- Main housing and handle of a pistol-grip air impact wrench, held in one gloved hand. 2,000 a year; light, with little money for tooling.
- Datum: motor axis, x rearward from the front face.
- Motor pack: 37.96 mm diameter, x = 3 to 47.55; a 35.96 mm spigot leaves at the front. Spent air leaves it underneath at x = 14.25, through a slot 18 mm across and 6 mm along. Air that leaks along the rotor leaves through two 2 mm holes underneath, at x = 4.55 and 4 mm apart; it must join the spent air and stay out of the front housing's grease.
- Front housing and rear cover: each on four M5 screws at ±16.5 mm across, ±17.5 mm up.
- Rear cover: takes air on centre, 24.5 mm below the axis; returns spent air 21.5 mm below, 9.5 mm to one side.
- Throttle cartridge: axis 37 mm below; 13.5 mm diameter to x = 10.5, then 11 mm to x = 31.5. Supply enters behind it, outlet at x = 24.5; spent air may pass round it at x = 10.5 to 17.5. A 2.5 mm cross pin at x = 4.75, 43.75 mm below the motor axis, holds it.
- Trigger: 14 × 21.5 mm, travel 2.5 mm.
- Underneath: R 3/8 hose fitting, 16 mm exhaust neck held by a 3 mm cross pin.
- Nameplate: 32.5 × 14 × 0.5 mm, on the user's left, centred at x = 23.75 and 3.5 mm above the axis; two 1.6 mm drive rivets 28 mm apart.
- 6.3 bar, oily air.

Weight asks for aluminium, and the exhaust has to curve from the motor, round the throttle cartridge and down the handle, where no straight drill can follow. So the body is A356-T6, cast in a gravity die with one sand core for bore and passages. That tooling is far cheaper than a pressure die.

The motor bore is 38 mm, with a 36 mm register at the front that leaves a 1 mm shoulder for the pack to seat on. Beside the bore the wall is 2.5 mm; even at full pressure it sees only 0.63 × 19 / 2.5 = 4.8 MPa. Under the points of the nameplate's two rivet holes 0.7 mm is left, so their depth matters; even a whole ring that thin would see only 0.63 × 19 / 0.7 = 17 MPa. The M5 holes are tapped 11 mm deep and stay 2.5 mm clear of the bore.

The grip is 26 mm wide and about 40 mm deep, with spent air in front and supply behind. The trigger's pocket is 2.5 mm deep, so its floor is the end stop. A slot at its top runs deeper to guide the trigger. Ends, bores and seats have machining stock.

The part in FreeCAD (millimetres):

```python
"""Body."""

import math

import FreeCAD as App
import Part
from FreeCAD import Vector

X, Y, Z = Vector(1, 0, 0), Vector(0, 1, 0), Vector(0, 0, 1)

END_PLAY = 0.1
ROOM = 0.6
DRAFT, STOCK, BODY_STOCK = 1.5, 1, 1.5  # of the castings
SCREW_Y, SCREW_Z, CORNER_R, CROWN, KEEL = 16.5, 17.5, 5.5, 18, 25
SCREWS = [(side * SCREW_Y, level * SCREW_Z) for level in (1, -1) for side in (1, -1)]
SCREW_D = 5
TAP_DRILL = 4.2
TAP_L = 11
TAP_DRILL_L = 13.5
BODY_L, BAND_L, BAND_H, NECK_R = 47.5, 4.5, 0.5, 12
MOTOR_D, REGISTER_D, SHOULDER_L = 38, 36, 3
GRIP_FRONT = [(-9, -16), (-9, -28), (-8.5, -40), (-7.2, -48), (-5.6, -52), (-2, -53.2), (2, -54), (5.3, -55.7), (7.4, -59), (9.3, -66),
              (12.1, -81), (14.7, -96), (14.4, -102.5), (12.3, -109), (9.6, -116), (7.5, -122)]
GRIP_BACK = [(54, 41, -16), (52, 35.5, -22), (49, 30, -27.5), (46.3, 27.3, -32.5), (45.5, 26.3, -37), (46.2, 26, -43), (49.4, 26, -61),
             (53, 26, -81), (55.6, 26, -96), (56.9, 26.4, -107), (56.3, 27, -115), (55, 27, -122)]  # widths
GRIP_STATIONS = 32
GRIP_SECTION = [(0, 0), (0.01, 0.96), (0.08, 1.12), (0.92, 1.12), (0.99, 0.96), (1, 0)]
LIP_Z, LIP_SLOPE = -46.5, 15
HEEL, EXHAUST_TILT, INLET_TILT, EXHAUST_FROM_HEEL, INLET_FROM_HEEL = Vector(33, 0, -117.5), 4, -12, 10.5, 13
EXHAUST_AT = (App.Placement(HEEL, App.Rotation(Y, EXHAUST_TILT))
              * App.Placement(Vector(-EXHAUST_FROM_HEEL, 0, 0), App.Rotation()))
INLET_AT = (App.Placement(HEEL, App.Rotation(Y, INLET_TILT))
            * App.Placement(Vector(INLET_FROM_HEEL, 0, 0), App.Rotation()))
EXHAUST_X, OUTLET_X, INLET_X, CORE_D = 14.25, 24.5, 36.5, 9  # cored passages
EXHAUST_WAY = [(EXHAUST_X, -12, 6.5, 24), (EXHAUST_X, -23, 6.5, 24), (EXHAUST_X, -31, 6.5, 18), (EXHAUST_X, -47, 6.5, 18),
               (20, -63, 12, 16), (24, -99, 10, 14), (23, -109, 10, 11), (21.5, -130, 10, 11)]  # x, z, length, width
SUPPLY_Z, SUPPLY_D, VENT, WAY_D = -24.5, 5, (9.5, -21.5), 4  # drilled passages
BLEED_W = 9
BLEED_Z = -21.5
PAD_Y, PLATE_Z, PLATE_L, PLATE_H, PLATE_T, RIVET_PITCH, RIVET_D, RIVET_L = 23, 3.5, 32.5, 14, 0.5, 28, 1.6, 3
PAD_L, PAD_H, PAD_T, NUMBER_PAD_Z, NUMBER_PAD_H = 37, 19.5, 2, -12.5, 8
RIVET_XS = [(BODY_L + side * RIVET_PITCH) / 2 for side in (-1, 1)]
SMALL_PIN_D = 2.5
PIN_D = 3
THROTTLE_Z = -37
TRAVEL = 2.5
TRIGGER_W = 14
TRIGGER_H = 21.5
TRIGGER_R = 2.5
TRIGGER_PLAY = 0.4
GUIDE_L = 2.5
GATE_ROOM = 0.8  # behind the guide at full travel, for the vestige of the gate on its end
GUIDE_DEPTH = GUIDE_L + TRAVEL + GATE_ROOM
THROTTLE_FRONT_D = 13.5
THROTTLE_D = 11
THROTTLE_DEPTH = 41
THROTTLE_PIN_X = 4.75
THROTTLE_MOUTH_D = 14.3
THROTTLE_MOUTH_X = 6.5
FRONT_LAND_X = 10.5
THROTTLE_WAISTS = [(FRONT_LAND_X, 17.5), (22, 27)]  # exhaust crossing and outlet
ENTRY_D = 12
ENTRY_X = THROTTLE_WAISTS[0][1]
INLET_D = 16.66
INLET_DRILL, INLET_DRILL_L, INLET_TAP_L, INLET_MOUTH_D, INLET_MOUTH_L = 15.3, 18.5, 16, 17, 2.5
NECK_D = 16
NECK_L = 10
NECK_PIN_AT = 3.5
NECK_DEPTH, NECK_MOUTH_D, NECK_MOUTH_L = NECK_L + 0.5, 17, 5.5  # the mouth lets the O-ring pass the pin's hole


def hole(d, depth, at, along, point=0):
    """A hole from a point along a direction; point is the drill's angle, where its cone stays."""
    at, along = Vector(at), Vector(along)
    tool = Part.makeCylinder(d / 2, depth, at, along)
    if point:
        tip = d / 2 / math.tan(math.radians(point / 2))
        tool = tool.fuse(Part.makeCone(d / 2, 0, tip, at + along * depth, along))
    return tool


def belt(centres, radius, normal):
    """The outline around rounds of one radius, counter-clockwise about the normal."""
    following = centres[1:] + centres[:1]
    ways = [(b - a).normalize() for a, b in zip(centres, following)]
    edges = []
    for k, centre in enumerate(centres):
        before, after = ways[k - 1], ways[k]
        start = centre + before.cross(normal) * radius
        middle = centre + (before - after).normalize() * radius
        end = centre + after.cross(normal) * radius
        edges.append(Part.Arc(start, middle, end).toShape())
        edges.append(Part.LineSegment(end, following[k] + after.cross(normal) * radius).toShape())
    return Part.Wire(edges)


def rounded(length, width, radius, at, along, up):
    """The outline of a rectangle with round corners, centred on a point."""
    a, b = along * (length / 2 - radius), up * (width / 2 - radius)
    return belt([at - a - b, at + a - b, at + a + b, at - a + b], radius, along.cross(up))


def drafted(points, way):
    """A convex outline extruded along a way, narrowing with the draft."""
    inset = way.Length * math.tan(math.radians(DRAFT))
    narrow = []
    for before, point, after in zip(points[-1:] + points[:-1], points, points[1:] + points[:1]):
        u, v = (point - before).normalize(), (after - point).normalize()
        narrow.append(point + way + (v - u) * (inset / u.cross(v).Length))
    return Part.makeLoft([Part.makePolygon([*outline, outline[0]]) for outline in (points, narrow)], True, True)


def spaced(curve, count):
    """Points at even lengths along a curve, with both its ends."""
    step = curve.length() / count
    return [curve.value(curve.parameterAtDistance(k * step, curve.FirstParameter)) for k in range(count)] + [curve.EndPoint]


def flange_centres(keel=True):
    """The four screws and two crowns; the keel covers the air passages under the motor."""
    return [SCREWS[0], (0, CROWN), SCREWS[1], SCREWS[3], (0, -KEEL if keel else -CROWN), SCREWS[2]]


def flange(start, length, radius, keel=True):
    outline = belt([Vector(start, y, z) for y, z in flange_centres(keel)], radius, X)
    return Part.Face(outline).extrude(X * length)


def body_core():
    """The sand core: motor bore, bleed channel, throttle bore, outlet chamber, exhaust and inlet passages, with their prints."""
    exhaust = Part.makeLoft([rounded(length, width, 0.4 * length, Vector(x, 0, z), X, Y)
                             for x, z, length, width in EXHAUST_WAY], True, True).removeSplitter()
    motor = Part.makeCylinder(REGISTER_D / 2 - STOCK, BODY_L + 28, Vector(-14, 0, 0), X)
    bleed = Part.Face(rounded(EXHAUST_X - SHOULDER_L, BLEED_W, 2,
                              Vector((SHOULDER_L + EXHAUST_X) / 2, 0, BLEED_Z), X, Y)).extrude(Z * (-BLEED_Z / 2))
    bleed = bleed.makeFillet(1.5, [e for e in bleed.Edges if e.CenterOfMass.z < BLEED_Z + 0.1])
    throttle = Part.makeCylinder(CORE_D / 2, 20 + THROTTLE_DEPTH - STOCK, Vector(-20, 0, THROTTLE_Z), X)

    chamber_at = Vector(OUTLET_X - 2.5, 0, THROTTLE_Z)
    reach = SUPPLY_Z - 1.5 - THROTTLE_Z - 5
    slot = belt([chamber_at + Z * (5 - reach), chamber_at + Z * (5 + reach)], 3.5, X)
    chamber = (Part.makeCylinder(THROTTLE_FRONT_D / 2, 5, chamber_at, X)
               .fuse(Part.Face(slot).extrude(X * 5))
               .removeSplitter())
    # the two inner corners between the round and the slot
    chamber = chamber.makeFillet(2, [e for e in chamber.Edges
                                     if abs(e.CenterOfMass.x - OUTLET_X) < 1 and 5 < e.CenterOfMass.z - THROTTLE_Z < 7])
    chamber = chamber.makeFillet(1.5, [e for e in chamber.Edges if abs(e.CenterOfMass.x - OUTLET_X) > 2.4])
    # leads the throttle cartridge's last O-ring in
    lead = Part.makeCone(THROTTLE_FRONT_D / 2 - 0.1, CORE_D / 2 - 0.2, 4.2, Vector(OUTLET_X + 1, 0, THROTTLE_Z), X)

    top = Vector(INLET_X, 0, THROTTLE_Z - 1)
    way = INLET_AT.Base - top
    side = way.cross(Y).normalize()
    oval = Part.Ellipse(top + Y * (CORE_D / 2 + 0.3), top + side * (CORE_D / 2 - 0.3), top)
    inlet = Part.Face(Part.Wire(oval.toShape())).extrude(way * (1 + 13 / way.Length))
    return exhaust.multiFuse([motor, bleed, throttle, chamber, lead, inlet])


def grip():
    """One smooth skin a side, through sections that fan from the front line to the back line."""
    front_line = Part.BSplineCurve()
    front_line.interpolate([Vector(x, 0, z) for x, z in GRIP_FRONT])
    back_line = Part.BSplineCurve()
    back_line.interpolate([Vector(*p) for p in GRIP_BACK])
    curve = Part.BezierCurve()
    curve.setPoles([Vector(x, y, 0) for x, y in GRIP_SECTION])
    section = spaced(curve, 16)
    rows = []
    for front, back in zip(spaced(front_line, GRIP_STATIONS), spaced(back_line, GRIP_STATIONS)):
        x, width, z = back
        rows.append([front + (Vector(x, 0, z) - front) * p.x + Vector(0, p.y * width / 2, 0) for p in section])
    surface = Part.BSplineSurface()
    surface.approximate(Points=rows, DegMin=1, DegMax=3, Continuity=2, Tolerance=0.02, ParamType="ChordLength")
    far = surface.toShape()
    near = far.mirror(Vector(), Y)
    ends = [Part.Face(Part.Wire([sorted(side.Edges, key=lambda e: e.CenterOfMass.z)[k] for side in (far, near)]))
            for k in (0, -1)]
    skin = Part.Compound([far, near, *ends])
    skin.sewShape()
    return Part.makeSolid(skin.Shells[0])


def body_casting():
    """The body's outside as cast, parted on its middle plane, with stock on its ends and under the grip."""
    skin = BODY_STOCK
    toe, back = EXHAUST_AT.multVec(Vector(-35, 0, -skin)), INLET_AT.multVec(Vector(20, 0, -skin))
    slope = math.tan(math.radians(LIP_SLOPE))
    # the motor's ends reach down into the handle's, which lie under the slope of the lip
    motor_ends = drafted([Vector(-skin, 0, 30), Vector(-skin, 0, LIP_Z - 10),
                          Vector(BODY_L + skin, 0, LIP_Z - 10), Vector(BODY_L + skin, 0, 30)], Y * -25)
    handle_ends = drafted([Vector(toe.x, 0, LIP_Z + (toe.x + skin) * slope), Vector(toe.x, 0, toe.z),
                           Vector(HEEL.x, 0, HEEL.z - skin), Vector(back.x, 0, back.z),
                           Vector(back.x, 0, LIP_Z + (back.x + skin) * slope)], Y * -25)
    half = motor_ends.fuse(handle_ends)
    ends = half.fuse(half.mirror(Vector(), Y))
    bands = (flange(-BAND_L, 2 * BAND_L, CORNER_R)
             .fuse(flange(BODY_L - BAND_L, 2 * BAND_L, CORNER_R))
             .common(ends))
    inset = PAD_T * math.tan(math.radians(22))
    pads = []
    for length, height, radius, z in ((PAD_L + 1, PAD_H + 1, 3, PLATE_Z),
                                      (PLATE_L + 2, NUMBER_PAD_H + 1, 2, NUMBER_PAD_Z)):
        foot = rounded(length, height, radius, Vector(BODY_L / 2, PAD_T - PAD_Y, z), X, Z)
        top = rounded(length - 2 * inset, height - 2 * inset, radius - inset, Vector(BODY_L / 2, -PAD_Y, z), X, Z)
        pad = Part.makeLoft([foot, top], True, True)
        pads += [pad, pad.mirror(Vector(), Y)]
    plate = Part.Face(rounded(PLATE_L + 2 * ROOM, PLATE_H + 2 * ROOM, 1,
                              Vector(BODY_L / 2, PLATE_T - PAD_Y, PLATE_Z), X, Z)).extrude(Y * -1)
    casting = (flange(-15, BODY_L + 30, CORNER_R - BAND_H, keel=False)
               .fuse(grip())
               .common(ends))
    neck = [e for e in casting.Edges if e.BoundBox.XLength > 4 and -KEEL < e.CenterOfMass.z < -SCREW_Z - 1]
    return casting.makeFillet(NECK_R, neck).multiFuse([bands, *pads]).cut(plate)


def trigger_pocket():
    return Part.Face(rounded(TRIGGER_W + 2 * TRIGGER_PLAY, TRIGGER_H + 2 * TRIGGER_PLAY, TRIGGER_R + TRIGGER_PLAY,
                             Vector(TRAVEL, 0, THROTTLE_Z), Y, Z)).extrude(X * -15)


def guide_slot():
    """The top of the trigger's pocket, which is cut deeper."""
    at = Vector(GUIDE_DEPTH, 0, THROTTLE_Z + TRIGGER_H / 2 - TRIGGER_R)
    reach = Y * (TRIGGER_W / 2 - TRIGGER_R)
    return Part.Face(belt([at - reach, at + reach], TRIGGER_R + TRIGGER_PLAY, X)).extrude(X * -15)


BODY_WAYS = [(SUPPLY_D, (0, SUPPLY_Z), OUTLET_X), (WAY_D, VENT, EXHAUST_X)]  # drilled from the rear face: diameter, place, end
BODY_PIN_HOLES = [(SMALL_PIN_D, 30, (THROTTLE_PIN_X, -15, THROTTLE_Z - THROTTLE_FRONT_D / 2), (0, 1, 0)),
                  (PIN_D, 30, EXHAUST_AT.multVec(Vector(NECK_D / 2, -15, NECK_PIN_AT)), (0, 1, 0)),
                  *[(RIVET_D, RIVET_L - PLATE_T + END_PLAY, (x, PLATE_T - PAD_Y, PLATE_Z), (0, 1, 0)) for x in RIVET_XS]]

body = body_casting().cut(body_core())
for x, z in ((-10, LIP_Z + 40), (BODY_L + 10, 0)):
    body = body.cut(Part.makeBox(20, 60, 80, Vector(x - 10, -30, z - 40)))
for at in (EXHAUST_AT, INLET_AT):
    below = Part.makeBox(50, 40, 20, Vector(-25, -20, -20))
    below.Placement = at
    body = body.cut(below)
body = body.cut(hole(REGISTER_D, BODY_L, (0, 0, 0), (1, 0, 0)))
body = body.cut(hole(MOTOR_D, BODY_L, (SHOULDER_L, 0, 0), (1, 0, 0)))
for y, z in SCREWS:
    for x, way in ((0, 1), (BODY_L, -1)):
        body = body.cut(hole(SCREW_D, TAP_L, (x, y, z), (way, 0, 0)))
        body = body.cut(hole(TAP_DRILL, TAP_DRILL_L, (x, y, z), (way, 0, 0), 140))
for d, at, end in BODY_WAYS:
    body = body.cut(hole(d, BODY_L - end, (BODY_L, *at), (-1, 0, 0), 140))
body = body.cut(trigger_pocket().fuse(guide_slot()).removeSplitter())
for d, depth, point in ((THROTTLE_MOUTH_D, THROTTLE_MOUTH_X, 118), (ENTRY_D, ENTRY_X, 60),
                        (THROTTLE_FRONT_D, EXHAUST_X, 0), (THROTTLE_D, THROTTLE_DEPTH, 0)):
    body = body.cut(hole(d, depth, (0, 0, THROTTLE_Z), (1, 0, 0), point))
for d, depth, point in ((NECK_MOUTH_D, NECK_MOUTH_L, 118), (NECK_D, NECK_DEPTH, 0)):
    body = body.cut(hole(d, depth, EXHAUST_AT.Base, EXHAUST_AT.Rotation.multVec(Z), point))
for d, depth, point in ((INLET_MOUTH_D, INLET_MOUTH_L, 0), (INLET_D, INLET_TAP_L, 0), (INLET_DRILL, INLET_DRILL_L, 140)):
    body = body.cut(hole(d, depth, INLET_AT.Base, INLET_AT.Rotation.multVec(Z), point))
for drilled in BODY_PIN_HOLES:
    body = body.cut(hole(*drilled, point=118))

result = body
Part.show(result)
```
